- Upper shell of a folding quadcopter; it also holds the four arm hinges from above. 60,000 a year.
- Datum: ground z = 0, middle plane x = 0, nose toward -y; mm.
- Hull below: 1.7 mm screws come up at (±25, -31.5) and (±21.7, 62.3). Its rim is at z = 38.7 ahead of y = 7, falls along the flank to 13 at y = 28, and stays there to the tail. At the rear screws an ear of the deck lies on it, up to z = 14.2.
- Hinge axes: (±26.5, -18.5) with arm underside at z = 36, and (±25.5, 53.5) at z = 6.3. Each arm root is a cup, 12 across, 6.5 high, bore 9.4. The hull has a 3.6 socket there, with a screw from below.
- A spring, 5 across, pushes up with 14 N, 8.2 above each arm's underside, and with 17 N while the arm turns. It presses a toothed disc on the cup's floor, which clicks the arm open and folded.
- Three 0.9 motor leads wind round each spring and climb out over the cup's rim, 170 to 220° from the open arm, counted the way it folds.
- The front arms fold back by 119°, along the flank; their beams rise to 9.1 above the underside.
- Landing: 7 N up, 85 from a hinge.
- Openings: battery at the tail, 35.5 wide up to z = 30.25; button surround 35 x 9.6 with a 16 round, centred at y = 19; nose bezel, up to z = 41.25 over the lamps (outward from x = ±15) and 38.9 between them, back to y = -43.2; front arms, open and folded, at the rim.
- The battery's latch, 12 wide, hooks up to z = 31 behind the tail wall over its opening; this keeps the battery in.
- Contents reach z = 48 amidships and 42 near the nose.
- The control antenna is glued under the roof: a sleeve 2.4 thick and 28 long, which runs aft from (-12.5, 7, 46.8).
- Rear blades sweep 64.5 round (±87.5, 87) above z = 21; front blades pass above z = 51.

The cover has to be a light skin and a hinge bearing at once, so I mould it in ABS with 1.2 mm walls and put the hinge axles on it. Each axle is 3.5 mm thick at its lower end and has a pilot of 1.2 to 1.4 mm, so the screw from below ties both shells together at the hinge. Four ribs on the axle give the spring its seat.

A landing tries to lever the arm out. The cover's rim lies 0.2 mm over the cup's outer side, and one rib runs on to a foot 0.2 mm over its inner rim, so the arm is held both when lifted and when pressed down.

Over the rear hinges the skin swells to 31.9 mm from the middle, but only up to z = 16. It then sweeps in to 24.3 mm, which leaves the blade tips about 3 mm. The battery opening has 1.2 mm corner radii, because landings on the rear feet pull there. Inside corners along the roof are rounded with 0.55 mm.

The part in build123d (millimetres):

```python
"""Top cover."""

import functools
import math
from build123d import *

WALL = 1.2
DRAFT = math.tan(math.radians(0.7))
SHUT = math.tan(math.radians(3.5))  # lean of a notch's edges, along which the halves of the mould shut on each other
CORNER_R, RIB_R = 0.55, 0.3  # inside corners between walls, and at the roots of ribs and bosses
SEAM = 0.1  # gap between shells that show a joint line
FIT = 0.1  # gap on each side of what lies in a moulded pocket
SMALL_SCREW = (1.4, 5, 2.7, 1.16)
SHELL_SCREW = (1.7, 6, 3.2, 1.41)
SMALL_PILOT = 1.1
SHELL_PILOT = 1.35
SHELL_BOSS = 3.6
TIP_ROOM = 0.5
SKIRT_Z = 13
CHIN_Z = 32
BROW_Z = 38.7
CHAMFER_Z = 46.3
CROWN_Z = 52
CHIN_PLAN = [(0, -58.9, 65), (18.2, -55.5, 14), (29.4, -43.9, 8), (32.5, -10.3, 2), (15, 13.2, 0)]
BROW_PLAN = [(0, -60.7, 65), (18.5, -56.9, 14), (30.1, -44.5, 8), (32.8, -10.1, 2), (15, 13.6, 0)]
CROWN_PLAN = [(0, -55.4, 65), (16.8, -52.3, 14), (29.2, -43.2, 8), (32.3, -10.4, 2), (15, 13, 0)]
SKIRT_PLAN = [(21.2, -2, 0), (21.2, 68.4, 3), (0, 70.9, 70)]
FLANK_PLAN = [(20.2, -2, 0), (20.2, 66.6, 3.5), (0, 69.1, 70)]
SPINE_PLAN = [(14.5, -2, 0), (14.5, 61.6, 7), (0, 63.4, 50)]
POD_PLAN = [(19.5, 31.6, 0), (31.9, 42.4, 7), (31.9, 59.8, 4), (19.5, 68.2, 0)]
POD_WAIST = [(18.8, 31.9, 0), (24.3, 36.2, 4), (24.3, 63.2, 3), (18.8, 67.2, 0)]
POD_TOP = [(17.5, 32.2, 0), (20.3, 33.2, 2), (20.3, 65.6, 2), (17.5, 66.6, 0)]
POD_BAND_Z, POD_WAIST_Z, POD_TOP_Z = 16.2, 21.7, 28
SEAM_LINE = [(7, BROW_Z), (7.6, CHIN_Z), (28, SKIRT_Z)]  # (y, z) between cover and hull on the flank
ROOF = [(-66, 39.9, 18.8, 39.8, 38), (-48, 44.2, 18.4, 43.9, 41.2), (-30, 47.3, 18, 46.7, 43.3), (-12, 49.4, 17.6, 48.6, 45), (6, 50.5, 17.6, 49.5, 45.8),
        (24, 50.9, 18.6, 49.6, 46), (42, 50.9, 19.6, 49.5, 45.9), (60, 50.4, 20.1, 49.1, 45.3), (78, 49.3, 20.1, 48.1, 44.3)]
ROOF_HALF, CREASE = 36, (1, 0.7)
FRONT_SHELL_SCREW, REAR_SHELL_SCREW = (25, -31.5), (21.7, 62.3)
TAIL_R = 1.2  # corners of the pack's opening in the tail
BEZEL = [(10.8, 33.9, 0), (12.3, 35.6, 0), (16.4, 35.8, 0), (20.2, 33.45, 2), (32, 33.45, 0), (32, 41.25, 0), (17.2, 41.25, 2), (15.2, 38.9, 2)]
BEZEL_BACK_Y = -43.2
BUTTON_Y = 19
SURROUND = (35, 9.6)
SURROUND_D = 16
FRONT = dict(hinge=(26.5, -18.5), z=36, heading=-33.4, length=73, offset=0.9, swing=119, reach=32, leg=36, step=(13, 14), low=(7.2, 5.8), ridge=(9.7, 6.8))
REAR = dict(hinge=(25.5, 53.5), z=6.3, heading=29, length=70.5, offset=-0.8, swing=-114, reach=23.9, leg=6.3, step=(21, 14), low=(6.6, 5.5), ridge=(8.6, 6.6))
ARM_HALF = 4.4
EYE_R = 6
EYE_H = 6.5
EYE_FLOOR = 2
AXLE_D = 3.5
HINGE_PLAY = 0.2
POCKET_GAP = 0.25
KEEPER, KEEPER_TURN = (4.85, 5.85, 1.5), 150  # the top cover's foot over the cup's inner rim: from, to, half width; its angle from the open arm, short of the leads' way out
DISC_T = 1.2
DISC_SEAT = 0.3
TOOTH_H = 0.9
TOOTH_FLANK = 22
TOOTH_LEAD = 7  # the arm meets each stop so many degrees before the teeth are home, so that they press it there
SPRING = dict(wire=0.6, outer=5, active_coils=3, free_length=7.7, fitted_length=5)  # 14 N, and 17 N over the cam's land
HOLDER_WALL, PACK_GAP, PACK_LEAN = 1, 0.25, 0.01
PACK_HALF = 16.2
PACK_Z = SKIRT_Z + HOLDER_WALL
PACK_H = 16
DECK_Z = PACK_Z + PACK_H + PACK_GAP
DECK_Y = (-25.5, 64.5)
SLEEVE_D = 2.4
CONTROL_SLEEVE = 28
CONTROL_ANTENNA_AT = (-12.5, 7, 46.8)


def outline(corners, z=0.0, inset=0.0):
    """A closed outline at height z through anticlockwise corners (x, y, radius), drawn in by inset."""
    points, ends = [Vector(x, y, z) for x, y, _ in corners], []
    for k, (_, _, radius) in enumerate(corners):
        before, after = (points[k] - points[k - 1]).normalized(), (points[(k + 1) % len(points)] - points[k]).normalized()
        turn = math.atan2(before.cross(after).Z, before.dot(after))
        inward = Vector(0, 0, 1).cross(before + after).normalized()
        corner = points[k] + inward * (inset / math.cos(turn / 2))
        radius = radius and max(radius - inset * math.copysign(1, turn), 0.2)
        reach, bulge = radius * math.tan(abs(turn) / 2), math.copysign(radius / math.cos(turn / 2) - radius, turn)
        ends.append((corner - before * reach, corner + inward * bulge, corner + after * reach, radius))
    edges = []
    for k, (start, middle, end, radius) in enumerate(ends):
        if radius:
            edges.append(Edge.make_three_point_arc(start, middle, end))
        edges.append(Edge.make_line(end, ends[(k + 1) % len(ends)][0]))
    return Wire(edges)


def symmetric(half):
    return half + [(-x, y, r) for x, y, r in reversed(half) if x]


def oblong(x0, x1, y0, y1, radius=0.0):
    return [(x0, y0, radius), (x1, y0, radius), (x1, y1, radius), (x0, y1, radius)]


def stack(*levels, plane=Plane.XY):
    """A solid ruled through levels (corners, z, inset)."""
    return Solid.make_loft([plane * outline(*level) for level in levels], ruled=True)


def drafted(corners, z0, z1, inset=0.0, draft=DRAFT, plane=Plane.XY):
    """A prism that narrows from z0 toward z1."""
    return stack((corners, z0, inset), (corners, z1, inset + abs(z1 - z0) * draft), plane=plane)


def pin(at, z0, z1, d, draft=0.0, plane=Plane.XY):
    """A round post or hole that has diameter d at z1 and grows toward z0."""
    foot = plane * Plane((at[0], at[1], z0), z_dir=(0, 0, z1 - z0)).location
    high = abs(z1 - z0)
    return foot * (Solid.make_cone(d / 2 + high * draft, d / 2, high) if draft else Solid.make_cylinder(d / 2, high))


def across(points, x0, x1):
    """A prism along x through points (y, z)."""
    return Solid.extrude(Face(Wire.make_polygon([(x0, y, z) for y, z in points])), (x1 - x0, 0, 0))


def pair(*shapes):
    """The shapes on the left side, and their mirror images on the right."""
    return [*shapes, *(shape.mirror(Plane.YZ) for shape in shapes)]


def inside_corners(part, x=None, y=None, z=None, turn=50):
    """The edges at which two faces meet in a hollow and turn by more than so many degrees. x, y, z: a level or a span for their middles; x counts on both sides."""
    faces_of = {}
    for face in part.faces():
        for edge in face.edges():
            faces_of.setdefault(edge, []).append(face)

    def hollow(edge, first, second=None):
        a, b = (face.normal_at(edge @ 0.5) for face in (first, second or first))
        return a.get_angle(b) > turn and a.cross(b).dot(edge % 0.5) < 0

    def within(value, span):
        return span is None or (span[0] <= value <= span[1] if isinstance(span, tuple) else abs(value - span) < FIT / 2)

    middles = {edge: edge @ 0.5 for edge in faces_of}
    return [edge for edge, at in middles.items() if within(abs(at.X), x) and within(at.Y, y) and within(at.Z, z) and hollow(edge, *faces_of[edge])]


def root_of(part, at, d, z=None):
    """The inside corners round a boss of diameter d, and round its mirror image."""
    return inside_corners(part, *((middle - d / 2 - 0.5, middle + d / 2 + 0.5) for middle in at), z)


def pilot(at, seat, face, screw=SMALL_SCREW, d=SMALL_PILOT, plane=Plane.XY):
    """The hole, from face on, for a thread-forming screw whose head bears at seat."""
    return pin(at, face, seat + math.copysign(screw[1] + TIP_ROOM, face - seat), d, plane=plane)


FRONT_VIEW = Plane.XZ  # outlines (x, z); its own z is -y


def arm_place(arm, side=1):
    """An arm's frame: origin on its hinge, x along the beam. side: 1 left, -1 right."""
    return Location((side * arm["hinge"][0], arm["hinge"][1], arm["z"]), (0, 0, 90 - side * (90 - arm["heading"])))


def spot(place, x=0.0, y=0.0, z=0.0):
    return list((place * Location((x, y, z))).position)


DISC_LIFT = TOOTH_H * (1 - TOOTH_LEAD / TOOTH_FLANK)
DISC_Z = EYE_FLOOR + TOOTH_H - DISC_LIFT
SPRING_Z = DISC_Z + DISC_T - DISC_SEAT
SPRING_TOP = SPRING_Z + SPRING["fitted_length"]
DECK_EAR_TOP = SKIRT_Z + WALL
HOLDER_HALF = PACK_HALF + PACK_GAP + HOLDER_WALL + PACK_LEAN * (DECK_Z - PACK_Z)
CONTROL_PLACE = Location(CONTROL_ANTENNA_AT, (0, 180, 0))


@functools.cache
def under_roof(depth=0.0):
    """All that lies more than depth under the back: a crowned spine, and a facet beyond each crease."""
    sections = []
    for y, middle, x, crease, edge in ROOF:
        top = Edge.make_three_point_arc((x, y, crease - depth), (0, y, middle - depth), (-x, y, crease - depth))
        side = [(x, crease - depth), (x + CREASE[0], crease - CREASE[1] - depth), (ROOF_HALF, edge - depth), (ROOF_HALF, 0)]
        rest = Wire.make_polygon([(-u, y, z) for u, z in side] + [(u, y, z) for u, z in reversed(side)], close=False)
        sections.append(Wire([top, *rest.edges()]))
    return Solid.make_loft(sections)


@functools.cache
def nose(depth=0.0):
    """Nose and shoulders, widest at the brow."""
    chin = [(symmetric(CHIN_PLAN), CHIN_Z + min(depth, WALL), depth + 0.6 * (not depth))] + [(symmetric(CHIN_PLAN), CHIN_Z + 0.9, 0)] * (not depth)
    return stack(*chin, (symmetric(BROW_PLAN), BROW_Z, depth), (symmetric(CROWN_PLAN), CROWN_Z, depth))


@functools.cache
def spine(depth=0.0):
    """The narrow body behind the shoulders, with its chamfered top edge."""
    drop = 0.45 * depth
    return stack((symmetric(SKIRT_PLAN), SKIRT_Z - depth, depth), (symmetric(FLANK_PLAN), CHAMFER_Z - drop, depth), (symmetric(SPINE_PLAN), CROWN_Z - drop, depth))


@functools.cache
def pods(depth=0.0):
    """The two swellings over the rear hinges: an upright band, and a hollow sweep from it into the flank."""
    drop = 0.55 * depth
    band = [(symmetric(POD_PLAN), SKIRT_Z - depth, depth), (symmetric(POD_PLAN), POD_BAND_Z - drop, depth + 0.15)]
    sweep = [band[1], (symmetric(POD_WAIST), POD_WAIST_Z - drop, depth), (symmetric(POD_TOP), POD_TOP_Z - drop, depth)]
    return stack(*band) + Solid.make_loft([outline(*level) for level in sweep])


def below_seam(gap=0.0):
    """The hull's side of the joint between hull and top cover."""
    return across([(-90, -20), (100, -20), (100, SKIRT_Z), *((y + gap, z) for y, z in reversed(SEAM_LINE)), (-90, BROW_Z)], -60, 60)


def pocket(arm, z0, z1, grow=0.0, wall=False):
    """What a left arm's root sweeps; its face along the open arm is the stop. It widens from z0 to z1, most at its two ends, which run out through the skin. As the outside of its wall, it narrows."""
    place, (x, y), way = arm_place(arm), arm["hinge"], int(math.copysign(1, arm["swing"]))
    inner, lean, high = x - EYE_R, DRAFT if wall else -DRAFT, abs(z1 - z0)

    def corners(ends):
        face, end = arm["offset"] - way * (ARM_HALF + 0.02 + ends), y + way * (arm["reach"] + ends)
        return [(*spot(place, 0, face)[:2], 0), (*spot(place, 30, face)[:2], 0), (x + 30, end, 0), (inner, end, 0), (inner, y, 0)][::way]

    grow += 0.2 * wall
    near, far = (0.25, 0.25) if wall else (0, high * (SHUT - DRAFT))
    return [stack((corners(near), z0, -grow), (corners(far), z1, high * lean - grow)), pin((x, y), z1, z0, 2 * (EYE_R + POCKET_GAP + grow), -lean)]


def bezel_room(gap):
    """The bezel's outline drawn back along y; it narrows toward its back."""
    return drafted(symmetric(BEZEL), -BEZEL_BACK_Y - gap - SEAM / 2, 65, 0.1 - gap, -DRAFT, FRONT_VIEW)


def button_outline(grow, z0, z1):
    """The oblong with a round middle that surrounds the button."""
    length, width = SURROUND[0] / 2 + grow, SURROUND[1] / 2 + grow
    with BuildPart() as shape:
        with BuildSketch(Plane.XY.offset(z0)):
            with Locations((0, BUTTON_Y)):
                SlotOverall(2 * length, 2 * width, rotation=90)
                Circle(SURROUND_D / 2 + grow)
        extrude(amount=z1 - z0)
    return shape.part


def tail_opening():
    """The pack's way through the tail wall. Its upper corners are round, because a landing on the rear feet pulls at them."""
    half = [(HOLDER_HALF + 0.35, SKIRT_Z - 1, 0), (HOLDER_HALF + 0.15, DECK_Z, TAIL_R)]
    return drafted(symmetric(half), 1.5 - DECK_Y[1], -80, 0, 0, FRONT_VIEW)


def cradles(sleeve, high):
    """Two ribs with half-round seats under an antenna's sleeve, in the antenna's frame."""
    seat, half = pin((0, 0), -sleeve, 0, SLEEVE_D + 0.04, plane=FRONT_VIEW), SLEEVE_D / 2 + WALL + FIT
    return [drafted(oblong(-half, half, y - WALL / 2, y + WALL / 2), 0, -high, 0, -DRAFT) - seat for y in (0.2 * sleeve, 0.8 * sleeve)]


def cover_notches():
    """Openings in the top cover's rim for the front arms: for each root, and for the ridge of the folded beam."""
    inner, end = FRONT["hinge"][0] - EYE_R + FIT / 2, SEAM_LINE[0][0]
    root = pocket(FRONT, FRONT["z"] + EYE_H + HINGE_PLAY, CHIN_Z)[0] & drafted(oblong(inner, 60, -50, end), BROW_Z, CROWN_Z, 0, SHUT)
    ridge = drafted(oblong(inner + FIT, 29.9, -7.8, end - FIT), BROW_Z, FRONT["z"] + FRONT["ridge"][0] - 0.1, 0, SHUT)
    return pair(root, ridge)


@functools.cache
def cover_room(depth):
    with BuildPart() as room:
        add([nose(depth), spine(depth)])
        add(under_roof(depth), mode=Mode.INTERSECT)
        add(pods(depth))
    return room.part


@functools.cache
def make_top_cover():
    with BuildPart() as cover:
        add(cover_room(0))
        add(cover_room(WALL), mode=Mode.SUBTRACT)
        add(below_seam(SEAM), mode=Mode.SUBTRACT)
        # Round inside corners: round the nose's roof, and along the spine's chamfer
        fillet(inside_corners(cover.part, y=(-70, 4), z=(BROW_Z, CROWN_Z)), CORNER_R)
        fillet(inside_corners(cover.part, y=(BUTTON_Y, 80), z=(CHAMFER_Z - 1, CROWN_Z), turn=20), CORNER_R)
        add([*cover_notches(), bezel_room(SEAM / 2), tail_opening()], mode=Mode.SUBTRACT)
        add(button_outline(SEAM, CHAMFER_Z, CROWN_Z), mode=Mode.SUBTRACT)
        # Bosses for the four shell screws
        add(pair(pin(FRONT_SHELL_SCREW, CROWN_Z, BROW_Z, SHELL_BOSS, DRAFT) & under_roof(WALL / 2)))
        add(pair(pin(REAR_SHELL_SCREW, POD_TOP_Z, DECK_EAR_TOP, SHELL_BOSS, DRAFT) & pods(WALL / 3)))
        for at in (FRONT_SHELL_SCREW, REAR_SHELL_SCREW):
            fillet(root_of(cover.part, at, SHELL_BOSS), RIB_R)
        add(pair(pilot(FRONT_SHELL_SCREW, BROW_Z - 2, BROW_Z, SHELL_SCREW, SHELL_PILOT), pin(REAR_SHELL_SCREW, DECK_EAR_TOP, POD_WAIST_Z + 0.6, SHELL_PILOT)), mode=Mode.SUBTRACT)
        # The hinges' axles, each with four ribs for its spring to bear on. One rib runs on to a keeper, which holds an arm that is pressed down as the cover's rim holds one that is lifted
        for arm in (FRONT, REAR):
            (x, y), z, reach, (near, far, half) = arm["hinge"], arm["z"], SPRING["outer"] / 2 + 0.2, KEEPER
            place = arm_place(arm) * Rot(0, 0, math.copysign(KEEPER_TURN, arm["swing"]))
            plans = [(oblong(-reach, (near + far) / 2, -0.5, 0.5), SPRING_TOP), (oblong(-0.5, 0.5, -reach, reach), SPRING_TOP), (oblong(near, far, -half, half, RIB_R), EYE_H + HINGE_PLAY)]
            ribs = [place * drafted(plan, low, 3 * SPRING_TOP, 0, -DRAFT) for plan, low in plans]
            room = cover_room(WALL / 2) + pin((x, y), z, z + SPRING_TOP, EYE_R)
            add(pair(pin((x, y), z + 2 * SPRING_TOP, z + 0.3, AXLE_D, DRAFT) & room, pin((x, y), z + 0.3, z, AXLE_D - 0.4, 2 / 3)))
            fillet(root_of(cover.part, (x, y), AXLE_D), RIB_R)
            add(pair(*(rib & room for rib in ribs)))
            add(pair(pin((x, y), z, z + SPRING_TOP, SHELL_PILOT - 0.15, DRAFT)), mode=Mode.SUBTRACT)
        add([CONTROL_PLACE * rib & under_roof(WALL / 2) for rib in cradles(CONTROL_SLEEVE, 5)])
    return cover.part


result = make_top_cover()
```
